A toy puppy's head turns on a hollow spigot, and the visible collar is that spigot's bearing and end stop. z = 0 is the collar's seat on the chest, on the neck's axis.

- Chest: a 2 mm deck with a hole of 15.2 mm at z 0, narrowing downwards at 12° a side. A notch 4.16 mm wide at the back of the hole prevents turning.
- Spigot: 12 mm across. A rubber ring of 1.5 mm cord lies at z 1.6 in a groove 9.74 mm across, and should be squeezed by 18 %.
- Spigot flange: 17.6 mm across, from z −2.25 to −3.75, with a notch that allows 30° each way round a stop 4 mm wide.
- Head: rests on top at z 4.4, on a face up to 20 mm across.
- A child may twist the head with 0.34 N m.
- Outside diameter up to 28 mm; it is seen, in pink.
- 100,000 a year.

The ring sets the bore: 9.74 + 2 × 1.23 = 12.2 mm squeezes the 1.5 mm cord by 18 % and leaves the spigot 0.2 mm of play.

A sleeve goes down through the chest's hole to z −2, tapered at 12° like the hole, so it centres itself. At the back a key 4 mm wide runs from radius 6.4 to 8.8 mm. It passes the chest's notch, which stops the collar from turning, and ends beside the spigot's flange, where it stops the head. A twist of 0.34 N m puts 0.34 / 0.0076 = 45 N on it, or about 12 MPa over its 2.4 × 1.5 mm face. ABS carries that and takes the pink colour.

The outside is 23.6 mm at the foot and rounds in to 20 mm under the head. A groove from below leaves walls of about 1.4 mm, so the visible face doesn't sink. The piece is injection moulded and drawn along its axis.

The part in build123d (millimetres):

```python
"""Collar."""

import math
from functools import cache
from build123d import *

WALL = 1.5  # head and torso
DRAFT = 1
PLAY = 0.2  # across a moulded pivot
NECK_LEAN = 10
COLLAR_D, COLLAR_TOP_D, COLLAR_H = 23.6, 20, 4.4
NECK_D = 12
NECK_FLANGE_D = 17.6
NECK_DECK, NECK_HOLE_D, NECK_CONE = 2, 15.2, NECK_LEAN + 2  # the chest's seat for the collar
NECK_FLOAT, COLLAR_KEY = 0.25, 4  # end play, and the key that stops the neck


def both(half):
    return (-half, half)


def rib(x, y, z, draft=DRAFT):
    """An upright rib or pocket that has its size at z[0] and widens toward z[1]."""
    grow = abs(z[1] - z[0]) * math.tan(math.radians(draft))
    (x0, x1), (y0, y1) = sorted(x), sorted(y)
    return Solid.make_loft([Wire.make_polygon([(x0 - g, y0 - g, h), (x1 + g, y0 - g, h), (x1 + g, y1 + g, h), (x0 - g, y1 + g, h)]) for h, g in zip(z, (0, grow))], ruled=True)


@cache
def make_collar():
    r, bore, hole = COLLAR_D / 2, (NECK_D + PLAY) / 2, NECK_HOLE_D / 2 - 0.05
    foot = hole - NECK_DECK * math.tan(math.radians(NECK_CONE))
    with BuildPart() as collar:
        with BuildSketch(Plane.XZ):
            with BuildLine():
                ThreePointArc((r, 0), (r - 0.4, COLLAR_H / 2), (COLLAR_TOP_D / 2, COLLAR_H))
                Polyline((COLLAR_TOP_D / 2, COLLAR_H), (bore + 0.05, COLLAR_H), (bore, 0), (bore, 0.4 - NECK_DECK), (bore + 0.2, -NECK_DECK), (foot, -NECK_DECK), (hole, 0),
                         (hole + 0.1, COLLAR_H - 1.4), (r - 2.3, COLLAR_H - 1.4), (r - 1.4, 0), (r, 0))
            make_face()
        revolve(axis=Axis.Z)
        add(rib(both(COLLAR_KEY / 2), (bore + 0.3, NECK_FLANGE_D / 2), (-NECK_DECK - NECK_FLOAT - WALL, COLLAR_H - 1), 0.6))  # keys it to the chest, and stops the spigot
    return collar.part


result = make_collar()
```
